- Output shaft of a hydraulic vane actuator that rolls an arm's forearm through 270°.
- Datum: the elbow pin, distances forward along the shaft.
- Plain bushes, 50 bore, at 42 to 62 and 123 to 148.
- Oil chamber, 80 bore, at 70 to 114, at 207 bar. Its fixed vane wipes a hub 56 across. Swivel seals run on 50 mm at 65 and 119.
- Moving vane: 13.9 thick, foot at 25.5 from the axis, with a square-cornered tenon 28 long, centred at 92, reaching to 13.2.
- Thrust: a wall at 33.5 to 40.5, bored 19, with a 1.5 mm washer on each side, bored 18.2. A disc with an M10 screw closes the rear.
- Forearm: socket 50 x 48 deep from 150, with an M10 cross screw at 175.
- Oil: 62 kN sideways. Torque: 275 N m. Bending at the front bush: 2.2 kN m, elbow stalled.
- Sea water at both ends. Four a year.

Side load matters more than torque here. The rear bush takes 62 x 43.5/83.5 = 32 kN, 40 mm from the middle of the chamber, so the hub bends with 1.3 kN m. The 56 mm hub, less the vane's pocket, sees about 97 MPa, and about 180 if the elbow stalls as well. 316 yields at 205 and stands the sea.

It is turned from both ends. The journals are 49.94 for the 50 bushes, and the hub stands 0.15 mm clear at each end of the chamber, where seals bridge the gap. Behind, an 18 mm nose passes the thrust wall and has an M10 thread for the disc.

The vane's slot is milled 14 wide. Its full-length floor stays at 25.5, just outside the journals. The deeper pocket for the tenon is 39 long with 5.4 mm corner radii, so the cutter's round ends stay clear of the square tenon. A 10.2 hole takes the cross screw. The front swivel seal has to slide over its two mouths on its way to 119, and sharp ones can cut it. So both are countersunk at 90° to 13 across, which leaves a chamfer 0.7 to 1.4 mm wide round the curved mouth, and its edges are polished round before the shaft is fitted.

The model, in build123d:

```python
"""Roll shaft."""

import math
from build123d import *

ELBOW_TO_ROLL = 150
CHAMBER = (70, 114)
VANE_HUB = 56
VANE_T = 14
TENON = (28, 13)
ROLL_D = 50
ROLL_BUSHES = (20, 25)
ROLL_NOSE = 18
NOSE_THREAD = 19
DISC_T = 8
ROLL_WALL = (33.5, 40.5)
THRUST_WASHER = (28, 1.5)
SOCKET_DEEP = 48
CROSS_SCREW = 25
CROSS_HOLE = 10.2
CROSS_MOUTH = 13  # across the countersink at each end of the cross hole
PITCH = {3: 0.5, 4: 0.7, 5: 0.8, 6: 1, 8: 1.25, 10: 1.5, 12: 1.75, 16: 2}
X, Y, Z = Vector(1, 0, 0), Vector(0, 1, 0), Vector(0, 0, 1)
UP, DOWN = (Align.CENTER, Align.CENTER, Align.MIN), (Align.CENTER, Align.CENTER, Align.MAX)
MIDDLE = ((0, 0),)


def at(origin=(0, 0, 0), z=Z, x=None):
    """A place, given by its origin and the ways its z and x point."""
    z = Vector(z)
    return Plane(origin, x_dir=x if x is not None else Y if abs(z.normalized().X) > 0.9 else X - z * (z.X / z.dot(z)), z_dir=z).location


def drill(face, spots, d, depth, tip=None):
    """Holes that go down from a face; tip is the angle of the drill's point, where that stays in the piece."""
    with Locations(*[face * Pos(u, v) for u, v in spots]):
        Cylinder(d / 2, depth, align=DOWN, mode=Mode.SUBTRACT)
        if tip:
            with Locations(at((0, 0, -depth), -Z)):
                Cone(d / 2, 0, d / 2 / math.tan(math.radians(tip / 2)), align=UP, mode=Mode.SUBTRACT)


def tap(face, spots, d, depth, pitch=None):
    """Blind threads, with the core hole two pitches deeper."""
    pitch = pitch or PITCH[d]
    drill(face, spots, d, depth)
    drill(face, spots, d - pitch, depth + 2 * pitch)


def block(x, y, z, mode=Mode.ADD):
    """A box between three pairs of limits."""
    with Locations((min(x), min(y), min(z))):
        Box(abs(x[1] - x[0]), abs(y[1] - y[0]), abs(z[1] - z[0]), align=Align.MIN, mode=mode)


def outline(points, plane=Plane.XY):
    """A polygon; a third number rounds that corner."""
    flat = [p[:2] for p in points]
    if sum(a[0] * b[1] - b[0] * a[1] for a, b in zip(flat, flat[1:] + flat[:1])) < 0:
        flat.reverse()
    with BuildSketch(plane) as sketch:
        Polygon(*flat, align=None)
        for u, v, radius in (p for p in points if len(p) > 2):
            fillet(sketch.vertices().sort_by_distance((u, v, 0))[0], radius)
    return sketch.sketch


def chamfered(profile):
    """A half section (radius, z); a third number chamfers that corner."""
    points = []
    for before, here, after in zip(profile[-1:] + profile[:-1], profile, profile[1:] + profile[:1]):
        for other in (before, after) if len(here) > 2 else ():
            share = here[2] / math.dist(here[:2], other[:2])
            points.append((here[0] + (other[0] - here[0]) * share, here[1] + (other[1] - here[1]) * share))
        if len(here) == 2:
            points.append(here)
    return points


def spin(profile):
    revolve(outline(chamfered(profile), Plane.XZ), Axis.Z)


DISC_AT = CHAMBER[0] - DISC_T
ROLL_BACK = DISC_AT - ROLL_BUSHES[0]
END_PLAY, END_FLOAT = 0.15, 0.04  # at each end of the hub and the vanes, where the seals bridge it, and at each thrust washer
NOSE_END, JOURNAL = ROLL_WALL[0] - THRUST_WASHER[1] - END_FLOAT, ROLL_D / 2 - 0.03
ROLL_SHAFT = [(0, NOSE_END), (ROLL_NOSE / 2, NOSE_END, 0.5), (ROLL_NOSE / 2, ROLL_BACK + END_FLOAT), (JOURNAL, ROLL_BACK + END_FLOAT, 1.5), (JOURNAL, CHAMBER[0] + END_PLAY),
              (VANE_HUB / 2, CHAMBER[0] + END_PLAY), (VANE_HUB / 2, CHAMBER[1] - END_PLAY), (JOURNAL, CHAMBER[1] - END_PLAY), (JOURNAL, ELBOW_TO_ROLL + SOCKET_DEEP - 1, 1.5),
              (0, ELBOW_TO_ROLL + SOCKET_DEEP - 1)]
VANE_ROOT = 25.5

with BuildPart() as part:
    spin(ROLL_SHAFT)
    block((-VANE_T / 2, VANE_T / 2), (-VANE_ROOT, -VANE_HUB), CHAMBER, Mode.SUBTRACT)
    with BuildSketch(Plane.XZ.offset(TENON[1])):
        with Locations((0, sum(CHAMBER) / 2)):
            RectangleRounded(VANE_T, TENON[0] + 11, 5.4)
    extrude(amount=VANE_HUB, mode=Mode.SUBTRACT)
    tap(at((0, 0, NOSE_END), -Z), MIDDLE, 10, NOSE_THREAD)
    drill(at((ROLL_D / 2, 0, ELBOW_TO_ROLL + CROSS_SCREW), X), MIDDLE, CROSS_HOLE, ROLL_D)
    # The front swivel seal slides over both mouths: their edges are polished round
    for side in (-1, 1):
        drill(at((side * (ROLL_D / 2 + 1), 0, ELBOW_TO_ROLL + CROSS_SCREW), side * X), MIDDLE, CROSS_MOUTH, 1, tip=90)

result = part.part
```
